- Closes the lower end of a stack of sleeves and a magnet, bonded on a pump shaft that turns at 48,000 rpm. Should the bond fail, it must still hold the stack.
- Datum: the end face of the last sleeve, which is the laminated armature of a radial magnet. Distances run away from the stack.
- The shaft is hardened steel, ground to 17.98 mm and plain, without thread or groove. This seat runs on for 6.85 mm and ends in a 0.3 mm chamfer; the shaft is thinner beyond.
- The sleeves are ground to 24 mm after this part is on. The finished shaft then passes through bores of 24.6 mm.
- A fixed deck lies 5 mm from datum. The shaft can drop 0.15 mm towards it.
- Load: the stack weighs 0.1 kg; allow a shock of 100 g, so 100 N endways.
- Purged vacuum, up to 120 °C; 1,000 a year.

With a plain shaft and 5 mm of room, a press fit is the simplest lock. The bore is 17.95 mm, 0.03 tight. That strains it by 0.03 / 17.95, at most 190 MPa in titanium, far below the yield of about 830.

The pressure is about ½ × 190 × (1 − (18 / 23.8)²) = 41 MPa. Over 3.4 mm of grip, at a friction of 0.1, it holds about 0.8 kN against the 100 N asked. Speed opens the bore by only some 0.002 mm, and heat tightens the fit, since steel grows more than titanium.

Grade 5 titanium is also non-magnetic. Solid magnetic steel beside the armature would pick up stray flux and heat up as it turns.

The collar is turned from tube. Its outside of 23.8 mm lies 0.1 below the finished sleeves, so the grinding wheel passes over it. Its length of 4 mm leaves 0.85 to the deck after a landing. Chamfers of 0.3 mm lead it onto the seat.

The part in OpenSCAD (millimetres):

```openscad
// Lock collar. Sleeves, collars and magnet slide on and are bonded; this one is pressed on last and closes the stack.

$fn = 96;

BOND = 0.02;
SHAFT_D = 18;
COLLAR_D = 23.8;
LOCK_PRESS = 0.03;
LOCK_L = 4;
bore = SHAFT_D - BOND - LOCK_PRESS;
outside = COLLAR_D;
height = LOCK_L;
edge = 0.3;

// Ring section with all four corners chamfered
module profile() {
    polygon([
        [bore / 2 + edge, 0],
        [outside / 2 - edge, 0],
        [outside / 2, edge],
        [outside / 2, height - edge],
        [outside / 2 - edge, height],
        [bore / 2 + edge, height],
        [bore / 2, height - edge],
        [bore / 2, edge]
    ]);
}

rotate_extrude() profile();
```
